- Covers the air-pressure sensor by which a small quadcopter holds its height. Gusts from the rotors and light both upset the reading, yet slow changes of pressure must get through.
- Sensor: surface-mounted on the flight board; allow a package up to 3 mm square and 1 mm high.
- Datum: board's top face. The roof lies 5.3 mm above it and must not press on the sensor.
- Nearest neighbours: plug sockets 1.4 mm high on both sides, 4.9 mm from the sensor's centre.
- Load: only its own weight and vibration.
- 200,000 a year, placed by hand or machine.

Air has to reach the sensor slowly, which is what open-cell foam does: it damps gusts, shades the chip and still passes a steady change of pressure. A moulded cap would need a vent hole, and gusts would come through it.

The pad is 5 mm square, so a 3 mm package leaves a 1 mm border to stick down. Adhesive stays off the middle, where it would seal the sensor's port. The foam is 3 mm thick and lies over a chip up to 1 mm high, so its top is at most 4 mm above the board. That is 1.3 mm short of the roof, which therefore can't press on the chip; only the soft foam does, slightly, where its border is stuck down round it.

It is die cut from strip. The corners are rounded to 1 mm.

CAD program (FreeCAD, mm):

```python
"""Barometer pad. Open-cell foam keeps the rotors' wash and light off the pressure sensor."""

import FreeCAD as App
import Part
from FreeCAD import Vector

PAD_CORNER = 1
BAROMETER_PAD = (5, 5, 3)


def pad(width, length, thickness):
    foam = Part.makeBox(width, length, thickness, Vector(-width / 2, -length / 2, 0))
    corners = [
        e
        for e in foam.Edges
        if e.BoundBox.ZLength > thickness / 2
    ]
    return foam.makeFillet(PAD_CORNER, corners)


result = pad(*BAROMETER_PAD)
Part.show(result)
```
